A cable conduit must turn freely where it enters a robot's arm, up to 171° each way, with a 23 mm bundle twisting inside it. Datum: the top of a 4 mm panel with a 49 mm hole. Two ball bearings, 40 x 52 x 7 mm, are stacked on it from 0 to 14 mm, in a housing whose lip has a 49 mm mouth from 14 to 17 mm. The inner rings turn and are 43.4 mm across. The conduit's elbow has an M36 x 1.5 external thread 12 mm long and must seat at 32 mm; a tool has to hold the part while it is tightened. Indoors, 300 a year.

The bearings ask for a 40 mm journal, closely turned. A 43 mm shoulder at 14 mm bears on the inner rings only. At the other end a groove, 1.85 mm wide, takes a spiral retaining ring, 44.5 mm across, just below the lower bearing. It turns inside the panel's 49 mm hole, where the lugs of a common circlip, about 49.5 mm across, would catch. The body above is 47 mm across, which leaves 1 mm inside the housing's mouth.

The elbow screws into an M36 x 1.5 thread in the top 16 mm. Two flats, 44 mm apart and 8 mm deep, take a spanner there, and 4 mm of wall remains beside the thread.

The twisting bundle must not rub on an edge. The 30 mm bore is smooth, a cone leads out of the thread, and the lower end runs 7 mm below the panel's top, past the panel, into a bell mouth 36.3 mm wide. Left plain, the upper cone would meet the bore in a 56° corner, and the bell's two cones would have a corner of 41° between them and one of 37° at the end face. So every corner along the bundle's way, from that cone to the end face, is rounded to a 2 mm radius.

It is turned from 6061 bar in two chuckings, and the flats are milled.

CAD program (build123d, mm):

```python
"""Swivel sleeve. A spanner holds it by its flats while the elbow is screwed in."""

from build123d import *

CUT = Mode.SUBTRACT
CLOSE_FIT = 0.01
LEAD_IN = 0.5
SERVICE_Z = 609
SERVICE_T = 4
SERVICE_TOP = SERVICE_Z + SERVICE_T
SLEEVE_D, SLEEVE_Z, SLEEVE_FLATS = 47, 645, (44, 8)
SLEEVE_TAIL, SLEEVE_SHOULDER, SLEEVE_THREAD_H, BELL = 7, 43, 16, 2.5
BEARING_BORE = 40
BEARING_H = 7
CLIP_GROOVE = (37.5, 1.85)
WAY_D = 30
WAY_EDGE = 2  # radius on each corner that the twisting bundle passes
CONDUIT_THREAD = 36


def turned(profile, x=0, mode=Mode.ADD):
    """Revolves points (r, z), or (r, z, corner radius), about the upright at x."""
    with BuildSketch() as s:
        Polygon(*[p[:2] for p in profile], align=None)
        for r, z, radius in (p for p in profile if len(p) == 3):
            fillet(s.vertices().sort_by_distance((r, z, 0))[0], radius)
    revolve(Pos(x, 0, 0) * Rot(90, 0, 0) * s.sketch, Axis((x, 0, 0), (0, 0, 1)), mode=mode)


def lathed(outside, inside):
    """A turned piece from its outer and inner profile, both from the low end up."""
    turned(outside + inside[::-1])


def groove(root, z0, z1, d):
    turned([(root / 2, z0), (d / 2 + 1, z0), (d / 2 + 1, z1), (root / 2, z1)], mode=CUT)


def sleeve_profile(thread=CONDUIT_THREAD):
    """Its smooth bore reaches through the service panel and ends in a bell mouth."""
    journal, shoulder, h, way = (BEARING_BORE + CLOSE_FIT) / 2, 2 * BEARING_H, SLEEVE_Z - SERVICE_TOP, WAY_D / 2
    outside = [(journal - LEAD_IN, -SLEEVE_TAIL), (journal, LEAD_IN - SLEEVE_TAIL), (journal, shoulder), (SLEEVE_SHOULDER / 2, shoulder), (SLEEVE_SHOULDER / 2, shoulder + 1),
               (SLEEVE_D / 2, shoulder + 1), (SLEEVE_D / 2, h - LEAD_IN), (SLEEVE_D / 2 - LEAD_IN, h)]
    floor = h - SLEEVE_THREAD_H
    return outside, [(way + BELL, -SLEEVE_TAIL, WAY_EDGE), (way + BELL / 3, BELL / 2 - SLEEVE_TAIL, WAY_EDGE), (way, 2 * BELL - SLEEVE_TAIL, WAY_EDGE),
                     (way, floor - 2, WAY_EDGE), (thread / 2, floor), (thread / 2, h)]


flats, deep = SLEEVE_FLATS
with BuildPart() as p:
    lathed(*sleeve_profile())
    groove(CLIP_GROOVE[0], -CLIP_GROOVE[1], 0, BEARING_BORE)
    for side in (1, -1):
        with Locations((0, side * (flats + SLEEVE_D) / 2, SLEEVE_Z - SERVICE_TOP)):
            Box(SLEEVE_D, SLEEVE_D, 2 * deep, mode=CUT)

result = p.part
```
